This part joins a gear lever's foot to its knob. The foot is of steel, 10 mm thick and 32 mm wide, whose top edge lies 80 mm above the lever's pivot. The knob is a 40 mm ball with an M10 stud 15 mm long; its centre is 18 mm above its flat base. A cover with a window for the lever has its top face 127 mm above the pivot. Fingers need at least 15 mm between that face and the knob, also when the lever leans 14 degrees to either side. Allow for a push of 100 N at the ball. One is used in each machine, 300 a year, outdoors.

Leaning 14 degrees lowers the knob, so I check the height there. A rod 74 mm long puts the knob's base 154 mm from the pivot. Leaning, the lowest edge of that base is still about 147 mm up, which leaves 20 mm for the fingers.

The thread decides the diameter. A 16 mm rod keeps 3 mm of steel round the M10. Bending is slight: 100 N at 92 mm from the foot gives 9.2 N·m, or 23 MPa.

The thread is 18 mm deep for the 15 mm stud, with the core hole going to 24 mm so that the tap has room. Bright S355 bar welds to the foot and needs only sawing, drilling and tapping before that. Bare it would rust outdoors, so foot and rod are zinc plated once they are welded.

The model, in CadQuery:

```python
"""Range lever. z = 0 is its lower end, on the foot's top edge, 80 mm above the pivot; the knob's end is up."""

import math
import cadquery as cq

KNOB_LEVER_D = 16
THREADS = {4: (0.7, 7, 2.8, 3.2), 6: (1, 10, 4, 5.2), 8: (1.25, 13, 5.3, 6.8), 10: (1.5, 16, 6.4, 8.4), 12: (1.75, 18, 7.5, 10.8), 16: (2, 24, 10, 14.8), 20: (2.5, 30, 12.5, 18)}


def tapped_end(shaft, size, depth=22):
    """A blind thread in a shaft's end, with its core hole four pitches deeper."""
    pitch = THREADS[size][0]
    return (
        shaft
        .faces(">Z").workplane()
        .hole(size, depth)
        .faces(">Z").workplane()
        .hole(math.ceil((size - pitch) * 10) / 10, depth + 4 * pitch)
    )


RANGE_ROD = 74

part = cq.Workplane("XY").circle(KNOB_LEVER_D / 2).extrude(RANGE_ROD)
part = tapped_end(part, 10, 18)

result = part
```
